Front half of a hand-held crane control; it carries every other piece. x runs from the foot, z from the closed case's back.

Operators at x 47, 79, 111, 143, 175, seated at z 52.5: 22.5 mm holes, 3.2 mm notches to 24.2 mm across, towards the neck; threads start 3 mm down. Shield the 8.5 mm high buttons.

Switch units on ST2.9 screws: (63, ±14), (127, ±14) at z 41.5; (189, 14), (161, −14) at z 39.5.

Rear shell, 277 x 65 mm, at z 31.5: ST3.5 screws at (21, ±17.5), (127, ±23), (234, ±15); bosses 8.7 mm wide up to z 39.5, with 4 x 1 O-rings; 1 x 2 mm gasket, 0.8 mm tongue.

23 mm hole for a sleeve that rises 23° through x 268, z 52; cable clamp screws (246, ±13).

Support ring at x 246.5, z 71.5: 150 N.

Outdoors, oily; 20,000 a year.

Flame-retardant ABS insulates, so the case needs no earth, and one moulding can carry all the bosses. Sunlight makes plain ABS brittle, so the shell is moulded in a UV-stabilised flame-retardant grade. The panel is 3 mm thick, which brings the nuts to where the threads start. Around the operators runs a scalloped channel. Its walls rise to z 61, level with the button tops, and leave nearly 8 mm beside each button for the thumb.

The side walls are 3.5 mm thick because they hold a 1.6 mm gasket groove, with 0.95 mm left on each side. The groove is 2.3 mm deep, so the tongue squeezes the gasket to 1.5 mm, or 25%. Each case boss has a 5.9 mm recess that grips its O-ring by the outside.

The lug is 4.5 mm thick with about 4.5 mm ahead of the hole: 150 / (2 x 4.5 x 4.5) = 3.7 MPa in shear. Outer sides draft 1.5°. Slides draw the sleeve's hole and the lug's.

CAD program (CadQuery, mm):

```python
"""Front shell, moulded in UV-stabilised flame-retardant ABS."""

import cadquery as cq
from math import copysign, cos, hypot, radians, sin, tan

DRAFT = 0.6
CASE_DRAFT = 1.5
LENGTH, HALF, FOOT_HALF, NECK_HALF = 277, 32.5, 24, 17.5
WAIST_X, SHOULDER_X = 75, 204
SEAM, PANEL, TOP, NECK_TOP = 31.5, 52.5, 61, 70
LEAN, EDGE_R, CHANNEL_HALF, CUSP_Y = 23, 3, 22, 13.5
WALL, SIDE = 3, 3.5  # the side walls hold the gasket's groove
PITCH, FIRST_X = 32, 47
*BUTTON_X, STOP_X = OPERATOR_X = [FIRST_X + PITCH * i for i in range(5)]
LUG_X, LUG_Z, LUG_R, LUG_T, LUG_HOLE = 246.5, 71.5, 5.5, 4.5, 5
HOLE, NOTCH_W, NOTCH_ACROSS = 22.5, 3.2, 24.2  # keyed 22 mm mounting hole to IEC 60947-5-1
GROOVE_W = 1.6
GROOVE_DEPTH = 2.3
END_RIM = 1.5
CASE_SCREWS = [(x, s * y) for x, y in ((21, 17.5), (127, 23), (234, 15)) for s in (1, -1)]
TOWER = 39.5
TOWER_D = 8.7
SCREW_SEAL_SEAT = 5.9
SCREW_SEAL_DEPTH = 0.8
SMALL_PILOT, LARGE_PILOT = 2.5, 2.9  # for ST2.9 and ST3.5 tapping screws
ENTRY = cq.Location((LENGTH, 0, SEAM), (0, 1, 0), 90 - LEAN) * cq.Location((-22.5, 0, 0))
ENTRY_R = 11.5
ENTRY_SKEW = SIDE * sin(radians(LEAN))  # cored along the case, the entry crosses the leaning wall askew
CABLE_D = 10.8  # 8 x 1.5 mm2; the clamp, and the sleeve cut back bead by bead, take 10.5 to 15 mm
CLAMP_IN = 24
CLAMP_AT = (ENTRY * cq.Location((0, 0, -CLAMP_IN))).toTuple()[0]
CLAMP_Y = 13
CLAMP_Z = 43
JAW_T = 2.4
JAW_R = CABLE_D / 2 - 0.5
CLAMP_BOSS = CLAMP_Z + 2  # the bosses stand back, so that the screws tighten the clamp on the cable
SHANK_END = -10.5
BLOCK_Z = PANEL + SHANK_END - 0.5  # the switch units sit on their bosses, clear of the operators' shanks
PAIR_X = [x + PITCH / 2 for x in BUTTON_X[::2]]
BLOCK_SCREWS = [(0, 14), (0, -14)]
NC_Z = BLOCK_Z - 2  # the emergency stop, at STOP_X, reaches down to z 40 when struck; its switch unit stands clear
NC_SCREWS = [(14, 14), (-14, -14)]


def level(z):
    """A horizontal workplane at height z."""
    return cq.Workplane("XY", origin=(0, 0, z))


def upright(half):
    """A lengthwise workplane at y = half; it extrudes towards -y."""
    return cq.Workplane("XZ", origin=(0, half, 0))


def prism(outline, height, draft=0):
    """A closed outline, extruded upwards and narrowing on the way by the draft angle."""
    return cq.Workplane("XY").add(outline).toPending().extrude(height, taper=draft)


def circles(d, places, z0, z1, draft=DRAFT):
    """Round pins from height z0 up to z1, narrowing on the way by the draft angle."""
    return level(z0).pushPoints(places).circle(d / 2).extrude(z1 - z0, taper=draft)


def at_x(shapes, *xs):
    return [s for s in shapes if any(abs(s.Center().x - x) < 0.1 for x in xs)]


def round_corners(outline, r, *xs):
    """Rounds the corners of a flat outline at the given x."""
    face = cq.Face.makeFromWires(outline)
    return face.fillet2D(r, at_x(face.Vertices(), *xs)).outerWire()


def round_edges(body, r, *xs):
    """Rounds the edges of a solid at the given x."""
    return body.newObject(at_x(body.edges().vals(), *xs)).fillet(r)


def bow(start, end):
    """The middle of the arc that leaves start along the first axis and runs to end."""
    dx, dy = end[0] - start[0], end[1] - start[1]
    d = hypot(dx, dy)
    return start[0] + copysign(d / 2, dx), start[1] + dy * d / (2 * (d + abs(dx)))


def between_ends(inset, height, draft=0):
    return (
        level(SEAM)
        .center(LENGTH / 2, 0)
        .rect(LENGTH - 2 * (inset + END_RIM), 3 * HALF)
        .extrude(height, taper=draft)
    )


def plan(inset=0):
    """The case's outline at the seam."""
    x, y = bow((WAIST_X, HALF), (0, FOOT_HALF))
    outline = (
        level(SEAM)
        .moveTo(LENGTH, -NECK_HALF)
        .lineTo(LENGTH, NECK_HALF)
        .lineTo(SHOULDER_X, HALF)
        .lineTo(WAIST_X, HALF)
        .threePointArc((x, y), (0, FOOT_HALF))
        .lineTo(0, -FOOT_HALF)
        .threePointArc((x, -y), (WAIST_X, -HALF))
        .lineTo(SHOULDER_X, -HALF)
        .close()
        .val()
    )
    outline = round_corners(outline, 30, SHOULDER_X)
    return outline.offset2D(-inset)[0] if inset else outline


def seal_edge(inset, corner):
    """The room within an edge of the seal, which stands back at the ends."""
    return (
        prism(plan(inset), GROOVE_DEPTH)
        .intersect(between_ends(inset, GROOVE_DEPTH))
        .edges("|Z")
        .edges("<X or >X")
        .fillet(corner)
    )


def seal_band(width):
    """A band along the middle of the rim."""
    outer = seal_edge((SIDE - width) / 2, 2 + width / 2)
    return outer.cut(seal_edge((SIDE + width) / 2, 2 - width / 2))


def channel(grow=0):
    """The scalloped hollow in which the buttons sit, with a ramp at each end."""
    r, cusps = CHANNEL_HALF, [x + PITCH / 2 for x in BUTTON_X]
    foot, neck, end, sky = 25, 202, 265, NECK_TOP + 12
    bottom = PANEL - WALL - 1
    depth = r - CUSP_Y
    lobe_r = ((PITCH / 2) ** 2 + depth**2) / (2 * depth)
    eye = r - lobe_r  # the scallops' centres stand off the middle
    u, v = bow((0, r), (lobe_r, eye))
    x, y = bow((FIRST_X, r), (-5, 12))
    head = (
        level(bottom)
        .moveTo(-5, -12)
        .threePointArc((x, -y), (FIRST_X, -r))
        .threePointArc((FIRST_X + u, -v), (FIRST_X + lobe_r, -eye))
        .lineTo(FIRST_X + lobe_r, eye)
        .threePointArc((FIRST_X + u, v), (FIRST_X, r))
        .threePointArc((x, y), (-5, 12))
        .close()
        .val()
    )
    tail = (
        level(bottom)
        .moveTo(STOP_X, -r)
        .lineTo(SHOULDER_X, -r)
        .lineTo(LENGTH, -6)
        .lineTo(LENGTH, 6)
        .lineTo(SHOULDER_X, r)
        .lineTo(STOP_X, r)
        .threePointArc((STOP_X - u, v), (STOP_X - lobe_r, eye))
        .lineTo(STOP_X - lobe_r, -eye)
        .threePointArc((STOP_X - u, -v), (STOP_X, -r))
        .close()
        .val()
    )
    tail = round_corners(tail, 40, SHOULDER_X)
    if grow:
        head, tail = head.offset2D(grow)[0], tail.offset2D(grow)[0]
    hollow = prism(head, sky - bottom, -4)
    for button_x in BUTTON_X[1:]:
        hollow = hollow.union(
            level(bottom)
            .center(button_x, 0)
            .slot2D(2 * (r + grow), 2 * (lobe_r + grow), 90)
            .extrude(sky - bottom, taper=-4)
        )
    hollow = hollow.union(prism(tail, sky - bottom, -4))
    hollow = round_edges(hollow, 3, *cusps)

    ramps = [(0, TOP + 3), (foot, PANEL), (neck, PANEL), (end, NECK_TOP + 3), (end, sky + 1), (0, sky + 1)]
    above = upright(HALF).polyline([(px, pz - grow) for px, pz in ramps]).close().extrude(2 * HALF)
    hollow = hollow.intersect(round_edges(above, 30, foot, neck))
    if not grow:
        hollow = (
            hollow.edges()
            .filter(
                lambda e: 1 < e.Center().x < end - 1
                and e.BoundingBox().zmax < sky - 1
                and abs(e.Center().y) > 1
            )
            .fillet(2.5)
        )
    return hollow


def on_skin(edge, *bodies):
    """Whether an edge runs on the surface of all the bodies."""
    middle = cq.Vertex.makeVertex(*edge.positionAt(0.5).toTuple())
    return all(b.val().Shells()[0].distance(middle) < 1e-3 for b in bodies)


def front_body(wall=0, side=0):
    """The front shell's outside; with walls, the room in it."""
    hollow, crown, rise = channel(wall), WAIST_X - 10, SHOULDER_X - 6
    foot = (3.5 + side, TOP - 2 - wall)
    neck = (LENGTH - side - (NECK_TOP - wall - SEAM) * tan(radians(LEAN)), NECK_TOP - wall)
    profile = (
        upright(HALF + 1)
        .moveTo(*foot)
        .lineTo(side, SEAM)
        .lineTo(LENGTH - side, SEAM)
        .lineTo(*neck)
        .lineTo(rise, TOP - wall)
        .lineTo(crown, TOP - wall)
        .threePointArc(bow((crown, TOP - wall), foot), foot)
        .close()
        .extrude(2 * (HALF + 1))
    )
    profile = round_edges(profile, 30, rise)
    profile = round_edges(profile, 6 - wall, neck[0])
    body = (
        prism(plan(side), 45, CASE_DRAFT)
        .intersect(profile)
        .edges()
        .filter(lambda e: e.Center().z > SEAM + 1)
        .fillet(1 if wall else EDGE_R)
    )
    scooped = body.cut(hollow)
    if not wall:
        scooped = scooped.edges().filter(lambda e: on_skin(e, hollow, body)).fillet(2.5)
    return scooped


def cable_seat(flare, r=JAW_R):
    """The vee jaw of the clamp, above the cable, that bites into the jacket."""
    c, s = cos(radians(flare)), sin(radians(flare))
    (x0, y0), (x1, y1) = [(x * c - r * s, x * s + r * c) for x in (0, 20)]
    return (
        cq.Workplane(cq.Plane(ENTRY))
        .moveTo(x1, -y1)
        .lineTo(x0, -y0)
        .threePointArc((-r, 0), (x0, y0))
        .lineTo(x1, y1)
        .close()
        .extrude(-60)
    )


def boss_webs():
    """The ribs that tie the case screws' bosses to the side walls."""
    return (
        level(TOWER)
        .pushPoints([(x, y + copysign(6, y)) for x, y in CASE_SCREWS])
        .rect(1.5, 8)
        .extrude(NECK_TOP - TOWER, taper=-DRAFT)
    )


mounts = [(x + u, v) for x in PAIR_X for u, v in BLOCK_SCREWS]
stop_mounts = [(STOP_X + u, v) for u, v in NC_SCREWS]
clamps = [(CLAMP_AT[0], s * CLAMP_Y) for s in (1, -1)]

jaw = (
    level(CLAMP_BOSS)
    .center(CLAMP_AT[0], 0)
    .rect(JAW_T, 2 * CLAMP_Y)
    .extrude(NECK_TOP - CLAMP_BOSS, taper=-DRAFT)
    .union(circles(7, clamps, CLAMP_BOSS, NECK_TOP, -DRAFT))
    .cut(cable_seat(55))
)
towers = circles(TOWER_D, CASE_SCREWS, TOWER, NECK_TOP, -DRAFT).union(boss_webs())

room = (
    front_body(WALL, SIDE)
    .intersect(between_ends(SIDE, NECK_TOP - SEAM, CASE_DRAFT))
    .cut(jaw)
    .cut(towers)
)
for z, places in ((BLOCK_Z, mounts), (NC_Z, stop_mounts)):
    room = room.cut(circles(6.2, places, z, PANEL - 1, -DRAFT))

lug = (
    upright(LUG_T)
    .polyline([(LUG_X + x, LUG_Z + z) for x, z in ((-14, -12), (9, -12), (9, -3), (1.5, 14))])
    .close()
    .extrude(2 * LUG_T)
)
lug = round_edges(lug, LUG_R, LUG_X + 1.5)
lug_wedge = (
    level(LUG_Z - 14)
    .center(LUG_X, 0)
    .rect(60, LUG_T + 2 * 14 * tan(radians(CASE_DRAFT)))
    .extrude(30, taper=CASE_DRAFT)
)
lug = (
    lug.intersect(lug_wedge)
    .edges()
    .filter(lambda e: abs(e.Center().y) > 1 and e.Center().z > LUG_Z - 7)
    .fillet(0.8)
)

entry_rim = cq.Workplane(cq.Plane(ENTRY)).center(ENTRY_SKEW / 2, 0).circle(ENTRY_R).val()
entry = cq.Solid.extrudeLinear(entry_rim, [], cq.Vector(-(SIDE + 1), 0, 0))
notches = (
    level(PANEL - WALL)
    .pushPoints([(x + NOTCH_ACROSS - HOLE / 2 - 2, 0) for x in OPERATOR_X])
    .rect(4, NOTCH_W)
    .extrude(WALL)
)
lug_hole = cq.Workplane("XZ", origin=(LUG_X, LUG_T, LUG_Z)).circle(LUG_HOLE / 2).extrude(2 * LUG_T)

shell = (
    front_body()
    .union(lug)
    .cut(room)
    .cut(seal_band(GROOVE_W))
    .cut(circles(SCREW_SEAL_SEAT, CASE_SCREWS, TOWER, TOWER + SCREW_SEAL_DEPTH, 0))
    .cut(circles(HOLE, [(x, 0) for x in OPERATOR_X], PANEL - WALL, PANEL, 0))
    .cut(notches)
    .cut(cq.Workplane(obj=entry))
    .cut(lug_hole)
)
for d, places, mouth, top in (
    (SMALL_PILOT, mounts + stop_mounts, NC_Z, PANEL - 2),
    (LARGE_PILOT, clamps, CLAMP_BOSS, TOP + WALL),
    (LARGE_PILOT, CASE_SCREWS[:2], TOWER, PANEL),
    (LARGE_PILOT, CASE_SCREWS[2:], TOWER, TOP - 2),
):
    shell = shell.cut(circles(d, places, mouth, top))

result = shell
```
